The rating plate of a pressure tank is fitted after the water test, when the tank's wall may no longer be welded or drilled. This part is put on earlier and receives the plate.

What it meets:
- the tank's upright cylindrical wall, 220 mm outside radius, which carries it;
- a flat plate 100 mm wide, 60 mm high and 1 mm thick, with two holes on its horizontal centre line, 84 mm apart;
- two 3.2 mm blind rivets, whose tails need about 5 mm behind the sheet.

What it must allow:
- blasting grit and powder reach the wall behind it, through a gap of at least 15 mm;
- its face stands no more than 25 mm from the wall;
- a coat of 80 µm before riveting.

The tank stands in damp workshops.

A shallow channel gives a flat face for the plate and two upright edges to weld. Top and bottom stay open, so grit and powder pass through and water runs out.

It is laser-cut from 2 mm S235 sheet, which welds to the tank, and bent twice on a brake. The face stands 20 mm from the wall at the middle, so 18 mm is free behind the sheet. The wall curves away, so the flanges are 26.7 mm deep to reach it.

The channel is 112 mm wide. With 2 mm inside bend radii, 104 mm of the face is flat, and the 100 mm plate lies clear of the bends. Its height of 66 mm leaves a 3 mm border above and below the plate.

The rivet holes are 3.5 mm, because the coat narrows them to about 3.3 mm, which still passes a 3.2 mm rivet.

The part in FreeCAD (millimetres):

```python
"""Plate carrier. A shallow channel that stands on the shell on both edges; its face is at z = 0."""

import math
import FreeCAD as App
import Part
from FreeCAD import Vector

DIAMETER = 440
CARRIER_WIDTH = 112
CARRIER_HEIGHT = 66
CARRIER_T = 2
CARRIER_BEND_R = 2
CARRIER_STANDOFF = 20  # of its face from the shell, so that grit and powder reach behind it
RIVET_PITCH = 84
CARRIER_HOLE = 3.5  # 3.3 once it is coated
R_OUT = DIAMETER / 2
CARRIER_DEPTH = R_OUT + CARRIER_STANDOFF - math.sqrt(R_OUT**2 - (CARRIER_WIDTH / 2 - CARRIER_T) ** 2)


def rounded_block(x, top, radius):
    """A block from the carrier's open side up to top, x to each side, with the two top edges along its height (Y) rounded."""
    block = Part.makeBox(2 * x, CARRIER_HEIGHT, CARRIER_DEPTH + top, Vector(-x, -CARRIER_HEIGHT / 2, -CARRIER_DEPTH))
    edges = [e for e in block.Edges if e.CenterOfMass.z > top - 0.01 and abs(e.CenterOfMass.x) > x - 0.01]
    return block.makeFillet(radius, edges)


x = CARRIER_WIDTH / 2
carrier = rounded_block(x, 0, CARRIER_BEND_R + CARRIER_T)
carrier = carrier.cut(rounded_block(x - CARRIER_T, -CARRIER_T, CARRIER_BEND_R))
for hole_x in (-RIVET_PITCH / 2, RIVET_PITCH / 2):
    carrier = carrier.cut(Part.makeCylinder(CARRIER_HOLE / 2, 3 * CARRIER_T, Vector(hole_x, 0, -2 * CARRIER_T)))

result = carrier
Part.show(result)
```
